- It winds a toy's mainspring and passes the spring's torque, up to 12.8 N mm, to the main gear in one direction only.
- Datum: floor of the spring pocket, z up.
- Stem: steel, 2.0 mm, knurled. Its collar starts at z = 9.8. The arbor must turn with it.
- Spring: 0.1 mm strip, z 0.2 to 5.2. It is in its pocket first, and the arbor is lowered into its eye at any angle. The free eye is slightly tighter than the arbor. Its inner end is a hook of 0.5 mm bend radius, bent 115°, and it needs an arbor of about 4 mm.
- A plate with a 4.5 mm hole surrounds it from z = 5.45 to 6.4.
- Main gear, acetal: ratchet ring open downward, z 8.7 to 9.9, with 12 teeth between radii 4.2 and 4.6. The gear goes on from above.
- When the child winds, the arbor must slip past the ring with little drag.
- Make 200,000 a year, with tools that open in one line.

One piece has to be a stiff hub and a pair of springs. I mould it in PA6, which stands repeated bending and runs well against the acetal ring.

Two curved pawls stand opposite each other on top, so their loads balance: 12.8/(2 × 4.4) = 1.5 N each. They are 0.7 mm thick and reach far round the hub. Passing a tooth bends a tip by about 0.35 mm over some 6.5 mm, a strain near 1 %.

The hub is 4.1 mm across. Its lower end is a cone, which spreads the spring's eye at whatever angle the two meet. At the first turn of the knob the hook runs down a ramp and catches behind a rounded nose. As the hook is bent past square, its pull of about 6 N draws it in.

The bore is 1.94 mm, pressed onto the knurl up to the collar. The gate lies in a 0.4 mm notch across the hub's end, so no vestige keeps the collar from seating.

The model, in FreeCAD:

```python
"""Arbor, drawn where it stands in the toy: the floor of the spring pocket is at z = 22.9. Hub for the mainspring, with two sprung pawls on top. Its cone spreads the spring's eye at any angle; at the first turn the hook runs down a ramp and catches behind the nose."""

import math
import FreeCAD as App
import Part
from FreeCAD import Vector

SEAT_DRAFT = 0.6
END_PLAY = 0.1
GRIP = 0.06  # on the diameter of a press fit
LEAD_IN = 0.3
GATE_FLOOR_D = 1.2
GATE_DEPTH = 0.4
CRANK_X = (-7.6, 16.6)
CRANK_POSE = (123, 270)  # degrees, the toy's two left cranks as its gears are timed; here it only sets the angle at which the pawls stand
STEM_D = 2
RIBBON_T, RIBBON_W, RIBBON_Z = 0.1, 5, 23.1
COIL_R = 2.1
HOOK_R = 0.5
HOOK_ANGLE = 115
HOOK_SLOT = 0.9
HOOK_SEAT = HOOK_R - RIBBON_T / 2 - 0.02  # the wall that a hook pulls on
POCKET_Z = 22.9
ARBOR_D = 4.1
ARBOR_CONE = (0.7, 1.3)  # across and along
RATCHET_TEETH = 12
RATCHET_R = (4.2, 4.6)
RATCHET_DEPTH = 1.2
PAWL_R = 3.7
PAWL_T = 0.7
PAWL_ARC = 130
MODULE = 0.4
MAIN_TEETH = 30
PINION_TEETH = 10
CROWN_TEETH, CRANK_TEETH = 20, 12
CROWN_CLOCK = -3  # of the crown's teeth against its pinion's, so that the train closes at CRANK_POSE
WHEEL_Z = (31.6, 33.6)
ARBOR_TOP = WHEEL_Z[0] + RATCHET_DEPTH - END_PLAY
CAMS_NEAR = (7, 124)


def polar(radius, angle, about=(0, 0)):
    return about[0] + radius * math.cos(math.radians(angle)), about[1] + radius * math.sin(math.radians(angle))


def bearing(a, b):
    return math.degrees(math.atan2(b[1] - a[1], b[0] - a[0]))


def apart(teeth, mate, module=MODULE):
    return module * (teeth + mate) / 2


def meshed(at, angle, teeth, mate_at, mate_teeth):
    """The angle at which a mate's gap faces this gear's tooth."""
    line = bearing(at, mate_at)
    return line + 180 + (180 + (line - angle) * teeth) / mate_teeth


def nearest(angle, near, teeth):
    return near + math.remainder(angle - near, 360 / teeth)


CROWN_Y = math.sqrt(apart(MAIN_TEETH, PINION_TEETH) ** 2 - CRANK_X[0] ** 2)
CROWNS = ((CRANK_X[0], -CROWN_Y), (CRANK_X[1], CROWN_Y))
SHAFT_POSES = [angle + 90 for angle in CRANK_POSE]
CROWN_POSES = [nearest(side * (angle * CRANK_TEETH - 180) / CROWN_TEETH - CROWN_CLOCK, near, CROWN_TEETH) for side, angle, near in zip((-1, 1), SHAFT_POSES, CAMS_NEAR)]
MAIN_POSE = nearest(meshed(CROWNS[0], CROWN_POSES[0], PINION_TEETH, (0, 0), MAIN_TEETH), 27, MAIN_TEETH)
PAWL_TIP = MAIN_POSE + 360 / RATCHET_TEETH


def arc(points, z):
    return Part.Arc(*[Vector(x, y, z) for x, y in points]).toShape()


def polyline(points, z):
    return Part.makePolygon([Vector(x, y, z) for x, y in points]).Edges


def arbor_gate_notch():
    """The arbor's gate pocket runs right across the wall of its hub."""
    start = STEM_D / 2 - LEAD_IN
    return Part.makeBox(ARBOR_D / 2 + LEAD_IN - start, GATE_FLOOR_D, GATE_DEPTH, Vector(start, -GATE_FLOOR_D / 2, ARBOR_TOP - GATE_DEPTH))


INNER_HOOK = (COIL_R - HOOK_R, 0)  # the centre of its bend

top, inner, outer = ARBOR_TOP, PAWL_R - PAWL_T / 2, PAWL_R + PAWL_T / 2
foot, r, bore = POCKET_Z + END_PLAY, ARBOR_D / 2, (STEM_D - GRIP) / 2

pawl_wire = Part.Wire(
    [arc([polar(outer, angle) for angle in (-PAWL_ARC, (-PAWL_ARC - 22) / 2, -22)], WHEEL_Z[0])]
    + polyline([polar(outer, -22), polar(RATCHET_R[1] - 0.08, -5), polar(RATCHET_R[1] - 0.05, -0.3), polar(inner + 0.55, -0.3), polar(inner, -22)], WHEEL_Z[0])
    + [arc([polar(inner, angle) for angle in (-22, (16 - PAWL_ARC - 22) / 2, 16 - PAWL_ARC)], WHEEL_Z[0])]
    + polyline([polar(inner, 16 - PAWL_ARC), polar(r - 0.3, 25 - PAWL_ARC), polar(r - 0.3, -8 - PAWL_ARC), polar(outer, -PAWL_ARC)], WHEEL_Z[0])
)
pawl = Part.Face(pawl_wire).extrude(Vector(0, 0, top - WHEEL_Z[0]))
pawls = [pawl.rotated(Vector(0, 0, 0), Vector(0, 0, 1), PAWL_TIP + turn) for turn in (0, 180)]

profile = [(bore, foot), (r - ARBOR_CONE[0], foot), (r - 0.08, foot + ARBOR_CONE[1]), (r, WHEEL_Z[0]), (r, top), (bore + LEAD_IN, top), (bore, top - LEAD_IN), (bore, foot)]
hub = Part.Face(Part.makePolygon([Vector(x, 0, z) for x, z in profile])).revolve(Vector(0, 0, 0), Vector(0, 0, 1), 360)
arbor = hub.multiFuse(pawls).removeSplitter()

# slot for the inner hook
slot_z, slot_depth = RIBBON_Z + RIBBON_W + END_PLAY, RIBBON_W + 1
nose = [polar(HOOK_SEAT, angle, INNER_HOOK) for angle in (0, -HOOK_ANGLE / 2, -HOOK_ANGLE)]
throat, back = polar(1, 270 - HOOK_ANGLE, nose[2]), -HOOK_SEAT - HOOK_SLOT / 2
slot_top = Part.Wire(
    [arc(nose, slot_z)]
    + polyline([nose[2], throat, (throat[0], back), polar(r + 0.1, -55), (r + 0.5, back), (r + 0.5, 0), nose[0]], slot_z)
)
slot_foot = slot_top.makeOffset2D(slot_depth * math.tan(math.radians(SEAT_DRAFT)), 2)  # 2: sharp corners
slot_foot = slot_foot.translated(Vector(0, 0, -slot_depth))
slot = Part.makeLoft([slot_top, slot_foot], True)

arbor = arbor.cut(slot).cut(arbor_gate_notch()).removeSplitter()

result = arbor
Part.show(result)
```
